On top of a stirrer's motor this part turns two SmCo disc magnets, 20 x 6 mm and 16 g each, at up to 2,000 rpm and 9.6 mN m. Datum: the motor's mounting face. The 4 mm shaft ends 16 mm above it with a 0.6 mm chamfer, and has a flat 1.5 mm from its axis starting 4 mm up. Screw heads at 14 mm radius reach 3.9 mm up. A fixed cover of non-magnetic stainless steel lies 22 mm up, flat to 27 mm radius, and the housing's opening round the rotor is 62 mm across. The magnets should run as near the cover as they can with at least 1.5 mm of air everywhere. The air may reach 85 °C. Order volume is 10,000 a year.

The air gap depends on true running and exact height, so bore, hub and rim are turned from 6061 bar in one chucking, and the pockets are milled afterwards. Aluminium is light and doesn't short the magnets.

The bore is blind and 11 mm deep, and its floor sits on the shaft's end. The top then stands 4 mm higher, 20 mm above the motor, with 2 mm of air under the cover and no height to set. The last 0.5 mm of the bore is left at 3.8 mm. The shaft's chamfer is just as wide there, with nothing to spare: a chamfer 0.1 mm smaller lifts the carrier by 0.1 mm, and 1.9 mm of air remains.

The rim is 52 mm across, so 5 mm of air remains in the housing's opening. Pockets 6 mm deep take the magnets flush at 14 mm radius, one north up and one south up. The pockets are 0.2 mm wider than the magnets, so heat-cured epoxy holds these against the stirring bar's upward pull. At 2,000 rpm each pulls outward with 0.016 × 0.014 × 209² = 10 N, taken by a wall 1.9 mm thick at its thinnest. An M3 set screw in the 14 mm hub bears on the shaft's flat.

The part in CadQuery (millimetres):

```python
"""Magnet carrier. The floor of its bore sits on the shaft's end, which sets the magnets' height.

Origin at the hub's lower end, 5 mm above the motor's mounting face; z points up to the cover.
"""

import cadquery as cq


def both(x, y):
    return [(x, y), (-x, y)]


MOTOR_SHAFT = 4
CARRIER_D, CARRIER_T, HUB_D, HUB_H, BORE_DEPTH, BORE_PILOT, REAM_SHORT = 52, 8, 14, 7, 11, MOTOR_SHAFT - 0.2, 0.5
MAGNET_D, MAGNET_T, MAGNETS, MAGNET_PLAY = 20, 6, both(14, 0), 0.2


def rod(d, z0, z1):
    """A cylinder on the Z axis, from z0 to z1."""
    return cq.Workplane("XY", origin=(0, 0, z0)).circle(d / 2).extrude(z1 - z0)


top = HUB_H + CARRIER_T
magnets = (
    cq.Workplane("XY", origin=(0, 0, top - MAGNET_T))
    .pushPoints(MAGNETS)
    .circle((MAGNET_D + MAGNET_PLAY) / 2)
    .extrude(MAGNET_T)
)
cross_hole = cq.Workplane("XZ", origin=(0, 0, HUB_H / 2)).circle(3 / 2).extrude(HUB_D)

carrier = (
    rod(HUB_D, 0, HUB_H)
    .union(rod(CARRIER_D, HUB_H, top))
    .cut(rod(BORE_PILOT, 0, BORE_DEPTH))
    .cut(rod(MOTOR_SHAFT, 0, BORE_DEPTH - REAM_SHORT))
    .cut(magnets)
    .cut(cross_hole)
)

result = carrier
```
